A lit model of a brick police station needs its hollow body, 20,000 a year, ceramic in look but from a moulder without a kiln. It stands indoors, shows at least eight lit windows on the front and each side, and has no opening over 25 mm beneath; the rear takes a clip-in 6 W lamp made for a 25.4 mm hole in a 5 mm wall, whose 22 mm bulb reaches 68 mm in. From the table and the centre, a lid with a 104 × 118 mm plug rests at 138.5 mm, and a hollow, lit turret fits round each front corner (56 mm forward, 63 mm aside) from 84 to 144 mm up, its axis 1 mm inside both walls, its radius 12 mm for 10 mm, 10 mm up to 38 mm, then hexagonal, 14.5 mm to the corners up to 43.5 mm and 13 mm above.

The body is moulded in white melamine, which is hard and takes paint, with a bottom plate, a core from above and a slide for each wall. The core tapers 0.6° a side, so the walls run from 3.5 mm at the top to 4.8 mm at the floor. At the lamp hole, 44 mm up, wall and bricks together make 5.1 mm, and the bulb clears the floor by 16 mm.

The top opening of 105 × 119 mm leaves the lid 0.5 mm a side. From 108 mm up, each front corner is cut back 7.5 mm to light its turret, and the core forms that gap as it leaves.

Bricks stand 0.6 mm proud and frames 2.6 mm, with sloping flanks, so each slide draws square to its wall. No relief stands under the turrets' outlines, so they seat flat. Each side has nine openings and the front eleven. The floor, with a 20 mm hole, sits 13 mm up inside a skirt. Plinth and steps are hollow from below to avoid thick lumps.

The model, in CadQuery:

```python
"""Shell."""

import math
import cadquery as cq

LENGTH, WIDTH, EAVES = 112, 126, 138.5
WALL, CORE_DRAFT = 3.5, 0.6  # at the top
FOOT, SKIRT, FLOOR, DRAIN = 13, 4, 4, 20  # the plinth is a skirt round a raised floor with a drain hole
PLINTH = 17
BANDS, BAND, BAND_OUT = (88, 103, 133.5), 5, 2
BEAD, BEAD_OUT = 1.5, 1.2  # the lower edge of the top band
BRICK, COURSE, JOINT, RELIEF = 8, 3.4, 0.3, 0.6
STONE_X, STONE_Z, HEADER, HEADERS = -44, 78, 3.2, 5  # one square stone among the bricks, and two rows of short bricks beside it
LIGHT, LIGHT_PITCH, SILL, LINTEL, FRAME_OUT = 5.8, 10, 5.5, 7, 2.6
SIDE_WINDOWS = [(-27.5, 28.5, 26.5, 3), (20, 28.5, 26, 2), (20, 62, 26, 2), (-17, 109, 22.5, 2)]  # along, sill, height, lights
FRONT_WINDOWS = [(y, z, 26, 2) for y in (-34, 34) for z in (28.5, 58)] + [(0, 109, 22.5, 3)]
DOOR_Y, DOOR_W, DOOR_TOP, JAMB, RAIL_Z = -40, 27, 66, 4.5, 39
STEP_W, STEP_RISE, STEP_OUT = 31, 5, (18.5, 13, 7.5)
LAMP_Y, LAMP_Z, LAMP_HOLE = 8, 44, 25.4  # the one-inch hole of clip-in light sets
LAMP_WALL = RELIEF + WALL + (EAVES - LAMP_Z) * math.tan(math.radians(CORE_DRAFT))
GAP_Z, GAP = 108, 7.5  # each front corner is open from here up, to light its turret
GLUE = 0.15
TURRET_Z, TURRET_IN = 84, 1
CORBEL_R, CORBEL_H, SHAFT_R, SHAFT_TOP = 12, 10, 10, 38
LEDGE_R, LEDGE_H, STAGE_R, TURRET_H = 14.5, 5.5, 13, 60
NEAR = cq.Location(cq.Plane((0, -WIDTH / 2, 0), (1, 0, 0), (0, -1, 0)))
FAR = cq.Location(cq.Plane((0, WIDTH / 2, 0), (-1, 0, 0), (0, 1, 0)))
FRONT = cq.Location(cq.Plane((LENGTH / 2, 0, 0), (0, 1, 0), (1, 0, 0)))
REAR = cq.Location(cq.Plane((-LENGTH / 2, 0, 0), (0, -1, 0), (-1, 0, 0)))


def at(wall, u, z):
    """The place on a wall at u along it and z up."""
    return wall * cq.Location((u, z, 0))


def block(u, width, low, high, proud, draft):
    """A block of relief centred on u, from low to high, that stands proud of z = 0 with drafted flanks."""
    lean, height = proud * math.tan(math.radians(draft)), high - low
    wedge = cq.Solid.makeWedge(width, proud, height, lean, lean, width - lean, height - lean)
    return wedge.moved(cq.Location(cq.Plane((u - width / 2, high, 0), (1, 0, 0), (0, -1, 0))))


def course(start, end, low, high, row, pitch=BRICK, proud=RELIEF, draft=30):
    """One course of bricks; odd rows break joint."""
    joints = [u for i in range(-9, 9) if start + 2.5 < (u := (i + row % 2 / 2) * pitch) < end - 2.5]
    ends = [start, *joints, end]
    return [block((a + b) / 2, b - a - JOINT, low + JOINT / 2, high - JOINT / 2, proud, draft) for a, b in zip(ends, ends[1:]) if b - a > 2.5]


def brickwork(length, bare):
    """The bricks of one wall, less the bare places (centre, width, low, high)."""
    bricks = []
    for low, high in zip((PLINTH, *(z + BAND for z in BANDS)), BANDS):
        rows = round((high - low) / COURSE)
        levels = [low + (high - low) * k / rows for k in range(rows + 1)]
        for row, (z0, z1) in enumerate(zip(levels, levels[1:])):
            ends = [u + side * w / 2 for u, w, a, b in sorted(bare) if a < (z0 + z1) / 2 < b for side in (-1, 1)]
            for start, end in zip([-length / 2, *ends[1::2]], [*ends[::2], length / 2]):
                bricks += course(start, end, z0, z1, row)
    return bricks


def window_frame(height, lights):
    width = lights * LIGHT_PITCH + 5
    frame = cq.Workplane(obj=block(0, width, 1, height - 1, FRAME_OUT - 0.7, 8))
    for low, high in ((0, SILL), (height - LINTEL, height)):
        frame = frame.union(cq.Workplane(obj=block(0, width + 5, low, high, FRAME_OUT, 8)).edges(">Z").fillet(0.6))
    return frame.val()


def window_lights(height, lights):
    """The pointed openings of one frame."""
    half, sill, spring = LIGHT / 2, SILL + 0.3, height - LINTEL - 0.5
    openings = cq.Workplane(cq.Plane((0, 0, FRAME_OUT), (-1, 0, 0), (0, 0, -1)))
    for i in range(lights):
        u = (i - (lights - 1) / 2) * LIGHT_PITCH
        openings = openings.polyline([(u - half, sill), (u + half, sill), (u + half, spring), (u, spring + 4), (u - half, spring)]).close()
    return openings.extrude(FRAME_OUT + 2 * WALL, taper=1.5).val()


def doorway():
    """Steps, a door with a lock rail, jambs with blocks, and a lintel."""
    sill, jambs = 3 * STEP_RISE, (JAMB / 2 - DOOR_W / 2, DOOR_W / 2 - JAMB / 2)
    door = cq.Workplane()
    for k, out in enumerate(STEP_OUT, 1):
        step = cq.Workplane(obj=block(0, STEP_W, -2, k * STEP_RISE + 0.3, out, 1.5))
        door = door.union(step.faces(">Z").edges(">Y").fillet(1))
    door = door.union(cq.Workplane(obj=block(0, DOOR_W - JAMB, RAIL_Z - 2, RAIL_Z + 2, 1.5, 15)))
    for u in jambs:
        door = door.union(cq.Workplane(obj=block(u, JAMB, sill, DOOR_TOP + 1, 2.3, 8)))
        door = door.union(cq.Workplane(obj=block(u, JAMB + 2, RAIL_Z - 5.5, RAIL_Z + 5.5, 3.4, 12)))
    end = DOOR_W / 2 + 2
    lintel = (
        cq.Workplane()
        .polyline([(-end, DOOR_TOP - 2), (end, DOOR_TOP - 2), (end, DOOR_TOP + 3), (0, DOOR_TOP + 7), (-end, DOOR_TOP + 3)])
        .close()
        .extrude(4.5, taper=8)
    )
    below = cq.Workplane("XZ").rect(2 * STEP_W, 2 * STEP_W).extrude(5)
    return door.union(lintel).cut(below).val()


def plinth():
    """Flared, with a foot that wanders like drifted snow."""
    x, y = LENGTH / 2 + 0.8, WIDTH / 2 + 0.8
    foot = (
        cq.Workplane()
        .spline([(-62, -69), (-45, -70), (-28, -70.5)])
        .spline([(-28, -70.5), (-21, -68), (2, -66.5), (15, -67.5), (24, -70.5), (40, -70.5), (62, -69)])
        .spline([(62, -69), (63, -35), (61.5, 0), (63, 35), (62, 69)])
        .spline([(62, 69), (30, 70.5), (0, 67.5), (-30, 70), (-62, 69)])
        .spline([(-62, 69), (-65, 59), (-64, 42), (-66.5, 13), (-66, -16), (-64, -55), (-62, -69)])
        .close()
    )
    top = cq.Workplane(origin=(0, 0, PLINTH)).polyline([(-x, -y), (-39, -y - 0.4), (x, -y), (x, y), (-x, y)]).close()
    snow = cq.Workplane(obj=cq.Solid.makeLoft([foot.val(), top.val()], True))
    return snow.edges().filter(lambda e: 1 < e.Center().z < PLINTH - 1 and abs(e.Center().x) > x).fillet(1.5)


def drift_line():
    """The groove in the plinth where two drifts overlap."""
    line = [(-39, PLINTH - 1), (-37, 12), (-32, 9), (-31.5, 4.5), (-29.5, 1)]
    groove = cq.Workplane("XZ").polyline([*line, *((u + 0.9, z + 0.4) for u, z in reversed(line))]).close().extrude(WIDTH)
    return groove.cut(plinth().translate((0, 0.4, 0)))


def turret_seat():
    """The turret's outline on a wall whose corner is at x = 0: no relief stands here."""
    flat = math.cos(math.radians(30)) / math.cos(math.radians(15))
    steps = [(6, 0), (CORBEL_R, 4), (CORBEL_R, CORBEL_H), (SHAFT_R, CORBEL_H), (SHAFT_R, SHAFT_TOP - 1), (LEDGE_R * flat, SHAFT_TOP - 1),
             (LEDGE_R * flat, SHAFT_TOP + LEDGE_H), (STAGE_R * flat, SHAFT_TOP + LEDGE_H), (STAGE_R * flat, TURRET_H)]
    return (
        cq.Workplane(origin=(0, TURRET_Z, 0))
        .polyline([(3, 0), (3, TURRET_H), *((-r - TURRET_IN - GLUE, z) for r, z in reversed(steps))])
        .close()
        .extrude(3)
    )


def shell_room():
    # The room, and the gaps that open it into the turrets
    gap = [(-1, -1), (GAP, -1), (GAP, 1), (2 * GAP - 1, GAP), (GAP, 2 * GAP - 1), (1, GAP), (-1, GAP)]
    down = cq.Plane((0, 0, EAVES), (1, 0, 0), (0, 0, -1))
    room = (
        cq.Workplane(down)
        .rect(LENGTH - 2 * WALL, WIDTH - 2 * WALL)
        .extrude(EAVES - FOOT - FLOOR, taper=CORE_DRAFT)
        .edges("not >Z")
        .fillet(2)
    )
    corner = (
        cq.Workplane(down)
        .polyline([(LENGTH / 2 - u, WIDTH / 2 - v) for u, v in gap])
        .close()
        .extrude(EAVES - GAP_Z, taper=CORE_DRAFT)
    )
    return room.union(corner).union(corner.mirror("XZ")).intersect(cq.Workplane().box(LENGTH, WIDTH, 2 * EAVES))


def shell_underside():
    # The hollow that follows the plinth and the steps, and the drain hole
    under = cq.Workplane(obj=plinth().val().scale(1 - 2 * SKIRT / WIDTH))
    under = under.intersect(cq.Workplane().box(2 * LENGTH, 2 * WIDTH, 2 * FOOT))
    under = under.union(cq.Workplane(obj=cq.Solid.makeCone(DRAIN / 2 + 0.5, DRAIN / 2, FOOT + FLOOR)))
    sections = [
        cq.Workplane("XZ", origin=(0, z, -SKIRT - 1)).center(0, out / 2).rect(width, out).val()
        for z, width, out in ((0, STEP_W - 2 * SKIRT, STEP_OUT[0]), (2 * STEP_RISE + 1, STEP_W - 2 * SKIRT - 1, STEP_OUT[2] - 1))
    ]
    hollow = cq.Solid.makeLoft(sections)
    for door in (at(REAR, -DOOR_Y, 0), FRONT):
        under = under.union(cq.Workplane(obj=hollow.moved(door)))
    return under


far_windows = [(-u, *rest) for u, *rest in SIDE_WINDOWS]
patch = HEADERS * HEADER
walls = [(NEAR, LENGTH, SIDE_WINDOWS, [(STONE_X + patch / 2, BRICK + patch, STONE_Z, STONE_Z + 2 * COURSE)]), (FAR, LENGTH, far_windows, []),
         (FRONT, WIDTH, FRONT_WINDOWS, [(0, DOOR_W, 0, DOOR_TOP + 3)]), (REAR, WIDTH, [], [(-DOOR_Y, DOOR_W, 0, DOOR_TOP + 3)])]

shell = cq.Workplane().box(LENGTH, WIDTH, EAVES, centered=(True, True, False))
for z, height, out in (*((z, BAND, BAND_OUT) for z in BANDS[:2]), (BANDS[2], 2 * BEAD, BEAD_OUT), (BANDS[2] + BEAD, BAND - BEAD, BAND_OUT)):
    band = cq.Workplane(origin=(0, 0, z)).box(LENGTH + 2 * out, WIDTH + 2 * out, height, centered=(True, True, False))
    shell = shell.union(band.edges().fillet(min(out, height / 2) - 0.2))
shell = shell.union(plinth()).cut(drift_line())

entrance = doorway()
shell = shell.union(cq.Workplane().add([entrance.moved(at(REAR, -DOOR_Y, 0)), entrance.moved(FRONT)]))
# globe lantern
shell = shell.union(cq.Workplane(origin=(-LENGTH / 2, DOOR_Y, DOOR_TOP + 11)).sphere(5.5))
shell = shell.union(cq.Workplane(origin=(-LENGTH / 2, DOOR_Y, DOOR_TOP + 11 + 6.5)).sphere(3))
# wreath
shell = shell.union(cq.Workplane(obj=cq.Solid.makeTorus(5, 1.8).moved(at(FRONT, 0, DOOR_TOP - 13))))
# signboard
shell = shell.union(cq.Workplane(obj=block(0, DOOR_W + 5, DOOR_TOP + 9, DOOR_TOP + 19, 2, 15).moved(FRONT)))

shell = shell.union(cq.Workplane().add([window_frame(h, n).moved(at(wall, u, z)) for wall, _, windows, _ in walls for u, z, h, n in windows]))
shell = shell.cut(shell_room()).cut(shell_underside())
shell = shell.cut(cq.Workplane().add([window_lights(h, n).moved(at(wall, u, z)) for wall, _, windows, _ in walls for u, z, h, n in windows]))

bricks = [block(STONE_X, BRICK - JOINT, STONE_Z, STONE_Z + 2 * COURSE - JOINT, RELIEF, 30).moved(NEAR)]
for row in range(2):
    place = at(NEAR, STONE_X + BRICK / 2, STONE_Z - JOINT / 2 + row * COURSE)
    bricks += [brick.moved(place) for brick in course(0, patch, 0, COURSE, row + 1, HEADER)]
for wall, length, windows, doors in walls:
    frames = [(u, n * LIGHT_PITCH + 4, z, z + h) for u, z, h, n in windows]
    bricks += [brick.moved(wall) for brick in brickwork(length, frames + doors)]
shell = shell.union(cq.Workplane().add(bricks))

right, left = turret_seat().val(), turret_seat().mirror("YZ").val()
cuts = [right.moved(at(NEAR, LENGTH / 2, 0)), right.moved(at(FRONT, WIDTH / 2, 0)),
        left.moved(at(FRONT, -WIDTH / 2, 0)), left.moved(at(FAR, -LENGTH / 2, 0))]
lamp = cq.Solid.makeCone(LAMP_HOLE / 2 + 0.06, LAMP_HOLE / 2, LAMP_WALL + 0.5,
                         cq.Vector(-LENGTH / 2 - RELIEF, LAMP_Y, LAMP_Z), cq.Vector(1, 0, 0))
shell = shell.cut(cq.Workplane().add([*cuts, lamp]))

result = shell
```
